A steel pin 7 mm thick sits in an open slot in the lower edge of a table rail, and this small catch must close the slot's mouth by hand, without tools, so that the legs stay in when someone lifts the table by its top. It turns on a 3.5 × 30 mm countersunk screw in that 15 mm wide edge, over a wave washer 1.25 mm high; the mouth is 8.3 mm wide and centred 20.8 mm from the screw, and half a turn must clear it completely. The hanging legs bring at most 10 N, it lives outdoors, and 40,000 are needed each year.

With only 10 N to hold, a scrap of acacia is strong enough and costs almost nothing, so I saw it from strip with the grain lengthwise.

The far edge of the slot's mouth is 25 mm from the screw. An arm of 31 mm covers it with 6 mm to spare, and after half a turn it points the other way and leaves the slot free. Its 15 mm width matches the rail. The short end is a half circle round the screw, so it never sticks out beyond the rail as it turns.

At 14 mm thick it is easy to grip, and the screw still has about 15 mm of its length in the rail. The 4 mm hole lets the button turn freely, with the head sunk 0.5 mm. The edges round its lower face are rounded by 1.5 mm.

The model, in OpenSCAD:

```openscad
// Turn button, drawn upside down: z = 0 faces the rail, and the face at z = BUTTON_T is the lower one on the table.
//
// The screw's axis is at x = y = 0, and the arm points to +x.

$fn = 96;

RAIL_T = 15;
BUTTON_REACH = 31;
BUTTON_T = 14;
BUTTON_EASE = 1.5;
BUTTON_SCREW = [3.5, 30];
SMALL_CLEAR = 4;
BUTTON_SINK = 0.5;

head_r = BUTTON_SCREW[0];  // a head is twice the screw's diameter
eps = 0.01;

// Section from the screw's axis out to a side, with the upper corner eased.
module eased_section(reach) {
    polygon(concat(
        [[0, 0], [reach, 0]],
        [for (i = [0 : $fn / 4])
            let (a = i * 360 / $fn)
            [reach - BUTTON_EASE + BUTTON_EASE * cos(a),
             BUTTON_T - BUTTON_EASE + BUTTON_EASE * sin(a)]],
        [[0, BUTTON_T]]
    ));
}

module round_end() {
    rotate_extrude()
        eased_section(RAIL_T / 2);
}

// The eased edges meet in a mitre at the arm's square corners.
module arm() {
    intersection() {
        rotate([90, 0, 0])
            linear_extrude(RAIL_T, center = true)
                eased_section(BUTTON_REACH);
        rotate([90, 0, 90])
            linear_extrude(BUTTON_REACH)
                union() {
                    eased_section(RAIL_T / 2);
                    mirror([1, 0])
                        eased_section(RAIL_T / 2);
                }
    }
}

module screw_hole() {
    sink_r = head_r + BUTTON_SINK;

    translate([0, 0, -eps])
        cylinder(d = SMALL_CLEAR, h = BUTTON_T + 2 * eps);
    // 90 degree countersink
    translate([0, 0, BUTTON_T - sink_r])
        cylinder(r1 = 0, r2 = sink_r + eps, h = sink_r + eps);
}

difference() {
    hull() {
        round_end();
        arm();
    }
    screw_hole();
}
```
